- Drives the two brush rollers of a teat-cleaning tool, from the gear motor's shaft.
- Shaft: 10 mm, with a key 3 mm wide, 10 long and 1.2 proud.
- It meshes with two acetal gears at once, each module 1.5 with 20 teeth, centres 30 mm away. All gears turn at the same speed.
- The gears run in a 13 mm gap between two plastic blocks.
- 1.6 N m rated, 3 N m peak, up to 350 rpm, both directions.
- Wash fluid gets in, and grease is not allowed so close to the milk.
- 100 a year, one per robot.

Equal speed at 30 mm centres fixes module 1.5 and 20 teeth. The open choice is the material, and the key decides it. At 3 N m the key presses with 600 N on 12 mm², or 50 MPa, which is too near acetal's limit for a drive that reverses. In 316 stainless it is a light load.

Steel against acetal is also a good pair without grease: the plastic slides easily on the metal and the metal carries heat away. The tooth force is 3 / 0.015 = 200 N at most.

The blank is turned and the teeth are hobbed, 12 mm wide, which leaves half a millimetre at each side of the gap. I thin the teeth by 0.15 mm for backlash, since acetal swells in warm, wet service. The bore is 10.02 mm, a close sliding fit, and the keyway goes right through.

The part in build123d (millimetres):

```python
"""Brush pinion."""

import math
from build123d import *

HUB_PLAY = 0.02


def polar(r, angle, at=(0, 0)):
    return at[0] + r * math.cos(math.radians(angle)), at[1] + r * math.sin(math.radians(angle))


SMALL_MOTOR = dict(flange=58, thick=4, long=112, pilot=44, square=22, screw=4, shaft=10, shoulder=7, end=23, key=3, rotor=32, stack=62, centre=(4, 10))
KEY_PROUD = {24: 3, 19: 2.5, 10: 1.2}  # DIN 6885 keys
BRUSH_MODULE = 1.5
BRUSH_TEETH = 20
BRUSH_GEAR_W = 12
PINION_SHAFT = 10
GEAR_HUB_L = 14


def plane(axis, level=0):
    return {"x": Plane.YZ.offset(level), "y": Plane.XZ.offset(-level), "z": Plane.XY.offset(level)}[axis]


def on(way, level=0, spot=(0, 0)):
    """The place of a piece whose own z points that way ("+x" ... "-z")."""
    flat = plane(way[1], level)
    normal = Vector(*(float(way[0] + "1") * (way[1] == a) for a in "xyz"))
    return Location(Plane(flat.from_local_coords(spot), x_dir=flat.x_dir, z_dir=normal))


def outline(corners, r=0, lift=lambda u, v: (u, v, 0)):
    """A face from corners (u, v) or (u, v, radius)."""
    corners = [c for c, before in zip(corners, [corners[-1], *corners]) if c[:2] != before[:2]]
    points, legs = [Vector(lift(*c[:2])) for c in corners], []
    for k, (p, c) in enumerate(zip(points, corners)):
        radius = c[2] if len(c) > 2 else r
        a, b = (points[k - 1] - p).normalized(), (points[(k + 1) % len(points)] - p).normalized()
        half = math.radians(a.get_angle(b)) / 2
        legs.append((p + a * radius / math.tan(half), p + (a + b).normalized() * radius * (1 / math.sin(half) - 1), p + b * radius / math.tan(half)) if radius else (p,))
    edges = []
    for leg, following in zip(legs, legs[1:] + legs[:1]):
        if len(leg) > 1:
            edges.append(Edge.make_three_point_arc(*leg))
        edges.append(Edge.make_line(leg[-1], following[0]))
    return Face(Wire(edges))


def rectangle(u0, u1, v0, v1, r=0, grow=0):
    return outline([(u0 - grow, v0 - grow), (u1 + grow, v0 - grow), (u1 + grow, v1 + grow), (u0 - grow, v1 + grow)], r and r + grow)


def prism(axis, face, a, b, mode=Mode.ADD):
    extrude(plane(axis, a) * face, amount=abs(b - a), dir=[(b - a) * (axis == c) for c in "xyz"], mode=mode)


def turned(profile, axis="z", at=(0, 0), mode=Mode.ADD):
    """Revolves corners (radius, level) or (radius, level, rounding)."""
    place = on("+" + axis, 0, at)
    revolve(place * outline(profile, lift=lambda r, h: (r, 0, h)), Axis(place.position, Plane(place).z_dir), mode=mode)


def steps(outside, inside=None, edge=0.5):
    """The profile of a turned piece from runs (diameter, from, to), in rising order, with its ends chamfered."""
    def side(runs, way):
        points = [(d / 2, z) for d, a, b in runs for z in (a, b)]
        (r0, z0), (r1, z1) = points[0], points[-1]
        return [(r0 - way * edge, z0), (r0, z0 + edge), *points[1:-1], (r1, z1 - edge), (r1 - way * edge, z1)]
    return side(outside, 1) + (side(inside, -1)[::-1] if inside else [(0, outside[-1][2]), (0, outside[0][1])])


def keyway(width, reach, a, b, mode=Mode.SUBTRACT):
    prism("z", rectangle(0, reach, -width / 2, width / 2), a, b, mode)


def gear_face(module, teeth, backlash):
    """Involute teeth of 20 degrees, the first on +x."""
    pitch, pressure = module * teeth / 2, math.radians(20)
    base, root, tip = pitch * math.cos(pressure), pitch - 1.25 * module, pitch + module
    roll = lambda r: math.tan(math.acos(min(base / r, 1))) - math.acos(min(base / r, 1))
    half = lambda r: math.degrees((math.pi * module / 2 - backlash) / (2 * pitch) + roll(pitch) - roll(r))
    start, edges = max(base, root), []
    for k in range(teeth):
        at = lambda r, side, n=k: Vector(*polar(r, 360 * n / teeth + side * half(r)))
        for side in (-1, 1):
            edges.append(Edge.make_three_point_arc(at(start, side), at((2 * start + tip) / 3 + 0.3 * module, side), at(tip, side)))
            if start > root:
                edges.append(Edge.make_line(at(root, side), at(start, side)))
        edges += [Edge.make_line(at(tip, -1), at(tip, 1)), Edge.make_line(at(root, 1), at(root, -1, k + 1))]
    return Face(Wire.combine(edges)[0])


def cut_teeth(module, teeth, backlash, a, b):
    rim = Wire.make_circle(module * (teeth / 2 + 2))
    prism("z", Face(rim, [gear_face(module, teeth, backlash).outer_wire()]), a, b, Mode.SUBTRACT)


def key_reach(motor):
    return motor["shaft"] / 2 + KEY_PROUD[motor["shaft"]] + 0.2


BRUSH_GEAR_D, BRUSH_BACKLASH = BRUSH_MODULE * (BRUSH_TEETH + 2), 0.15
GEAR_BLANK = steps([(BRUSH_GEAR_D, 0, BRUSH_GEAR_W)])
PINION_KEY = dict(SMALL_MOTOR, shaft=PINION_SHAFT)


def brush_gear(blank, bore):
    turned(blank)
    cut_teeth(BRUSH_MODULE, BRUSH_TEETH, BRUSH_BACKLASH, 0, BRUSH_GEAR_W)
    prism("z", bore, -GEAR_HUB_L, BRUSH_GEAR_W, Mode.SUBTRACT)


with BuildPart() as gear:
    brush_gear(GEAR_BLANK, Face(Wire.make_circle((PINION_SHAFT + HUB_PLAY) / 2)))
    keyway(PINION_KEY["key"], key_reach(PINION_KEY), 0, BRUSH_GEAR_W)

result = gear.part
```
